- The cook lifts a hot regulator weight off a pressure cooker by this cap, with bare fingertips and a pull of up to 15 N.
- Datum: the top face of the weight, on which the cap stands: a flat circle 17 mm across, with a 0.5 mm chamfer out to the weight's 18 mm side. Lower down, the weight is 30 mm across.
- A steel needle rises from the middle of that face: a neck 5.35 mm thick up to 3 mm, then a head 10 mm across up to 7 mm. The cap must never come off it. The needle gets its cap first; then its M6 thread is screwed into the weight with threadlocker, turned by the cap.
- Weight, needle and cap together weigh 68 g, and that mass sets the cooking pressure, so the cap's own mass must be small and repeatable.
- Steam at about 112 °C blows out just below.
- Quantity: two to a cooker, 40,000 a year.

Fingertips need something cool with an edge to pull on. The cap is phenolic, moulded directly over the needle's head, so there is no glue or screw between the two to work loose. Under the head lie 3 mm of phenolic and above it 5 mm.

On a round, smooth head only friction would keep the cap from turning while the needle is screwed home. So the phenolic locks round two flats on the head, 8 mm apart and over its full 4 mm height, which are asked of the needle's designer. They take about 0.2 g off the 68 g, or 0.3 percent.

It starts at 18 mm, flush with the weight's side just below, flares to 26 mm at half its 12 mm height, then draws in slightly to a rounded top. The flare gives the fingers a hold from below and is also where the mould parts, so neither half has an undercut. At 26 mm the cap stays inside the weight's 30 mm outline.

It weighs about 7 g. If that varies by 5 percent, the total of 68 g moves by half a percent, and the cooking pressure with it.

CAD program (OpenSCAD, mm):

```openscad
// Weight cap.

$fn = 96;

NEEDLE_D = 6;
NEEDLE_HEAD_D = 10;
NEEDLE_HEAD_H = 4;
NEEDLE_SUNK = 3;
NEEDLE_HEAD_AF = 8;  // across the head's two flats, which keep the cap from turning on it
CAP_D = 26;
CAP_FOOT_D = 18;
CAP_H = 12;
CAP_FILLET = 3;
eps = 0.01;

// Diameter on which a thread is rolled.
function blank_d(d, pitch) = round((d - 0.65 * pitch) * 100) / 100;

// The neck and head of the needle, from the underside of the cap.
module needle_outline() {
    head = NEEDLE_HEAD_D / 2;
    neck = blank_d(NEEDLE_D, 1) / 2;
    top = NEEDLE_SUNK + NEEDLE_HEAD_H;
    polygon([
        [0, -eps], [neck, -eps], [neck, NEEDLE_SUNK],
        [head - 0.3, NEEDLE_SUNK], [head, NEEDLE_SUNK + 0.3],
        [head, top - 0.3], [head - 0.3, top], [0, top]
    ]);
}

module make_needle() {
    intersection() {
        rotate_extrude() needle_outline();
        cube([NEEDLE_HEAD_AF, 2 * NEEDLE_HEAD_D, 2 * CAP_H], center = true);
    }
}

module cap_outside() {
    lean = atan(1 / (CAP_H / 2));  // of the upper side, from vertical
    fillet_x = CAP_D / 2 - 1 + CAP_FILLET * tan(lean) - CAP_FILLET / cos(lean);
    fillet_z = CAP_H - CAP_FILLET;
    steps = $fn / 4;
    rotate_extrude()
        polygon(concat(
            [[0, 0], [CAP_FOOT_D / 2, 0], [CAP_D / 2, CAP_H / 2]],
            [for (i = [0:steps])
                let (a = lean + (90 - lean) * i / steps)
                [fillet_x + CAP_FILLET * cos(a), fillet_z + CAP_FILLET * sin(a)]],
            [[0, CAP_H]]
        ));
}

difference() {
    cap_outside();
    make_needle();
}
```
